A hollow alumina insulator must be closed at its vacuum end, leak-tight, round the conductor that passes through it. Measured from the insulator's end face, a spigot 4.2 mm across with a 0.1 mm edge chamfer runs back 1.7 mm to a 5.5 mm shoulder; leave 0.3 mm free there for a ring of filler wire. The conductor is a 2.4 mm Kovar rod on the axis, in a 2.6 mm bore, and a second wire ring, 3.0 mm outside, needs a seat round it on the vacuum side. The piece is live at 5 kV inside a grounded tube of 9.05 mm bore, from which it must keep 1.8 mm, and it may reach 2 mm beyond the end face. A 27 N push on the conductor and 1 bar of air both try to lift it off the insulator. It is baked at 450 °C, and 2,000 are used a year.

Both joints are brazed, so the metal must grow much like alumina: Kovar, turned complete from bar in one chucking.

A cup with a 4.3 mm bore laps the spigot by 1.4 mm, which leaves the 0.3 mm for the filler. With 1.4 N of air pressure added to the push, that joint sees 28.4/(π x 4.2 x 1.3) = 1.7 MPa. The 0.35 mm wall can follow the ceramic, and the 0.4 mm floor rests on the end face and sets the height.

The floor alone would hold the conductor over only 0.4 mm. A neck 0.8 mm long makes it 1.2 mm, so the braze there sees 27/(π x 2.4 x 1.2) = 3.0 MPa. The neck's end, 3.15 mm across, is the seat for the second ring.

Outside, the cup is 5.0 mm across and keeps 2.0 mm from the grounded tube. Its outer corner is rounded 0.5 mm, since a sharp live edge would concentrate the field.

The model, in FreeCAD:

```python
"""Cap. Z runs from the neck's end towards the insulator, whose end face lies at z = 1.2."""

import FreeCAD as App
import Part
from FreeCAD import Vector

SEAL_WALL, SEAL_LAP, SEAL_FLOOR = 0.35, 1.4, 0.4
BRAZE_PLAY, CERAMIC_PLAY = 0.05, 0.1  # on diameter; metallising and nickel take 0.04 of the second
CAP_L, CAP_R = 2.6, 0.5
SPIGOT_D = 4.2
PIN_D = 2.4
CAP_BORE_D, CAP_HOLE_D = SPIGOT_D + CERAMIC_PLAY, PIN_D + BRAZE_PLAY
CAP_D, CAP_NECK_D = CAP_BORE_D + 2 * SEAL_WALL, CAP_HOLE_D + 2 * SEAL_WALL
CAP_NECK_L = CAP_L - SEAL_LAP - SEAL_FLOOR


def rim(part, d, z):
    """The round edge of diameter d at height z."""
    return [e for e in part.Edges if isinstance(e.Curve, Part.Circle)
            and abs(e.Curve.Radius - d / 2) + abs(e.Curve.Center.z - z) < 1e-4]


# its floor sits on the insulator's end
cap = Part.makeCylinder(CAP_D / 2, CAP_L - CAP_NECK_L, Vector(0, 0, CAP_NECK_L))
cap = cap.makeFillet(CAP_R, rim(cap, CAP_D, CAP_NECK_L))
cap = cap.fuse(Part.makeCylinder(CAP_NECK_D / 2, CAP_NECK_L)).removeSplitter()
cap = cap.cut(Part.makeCylinder(CAP_HOLE_D / 2, CAP_L))
cap = cap.cut(Part.makeCylinder(CAP_BORE_D / 2, SEAL_LAP, Vector(0, 0, CAP_L - SEAL_LAP)))

result = cap
Part.show(result)
```
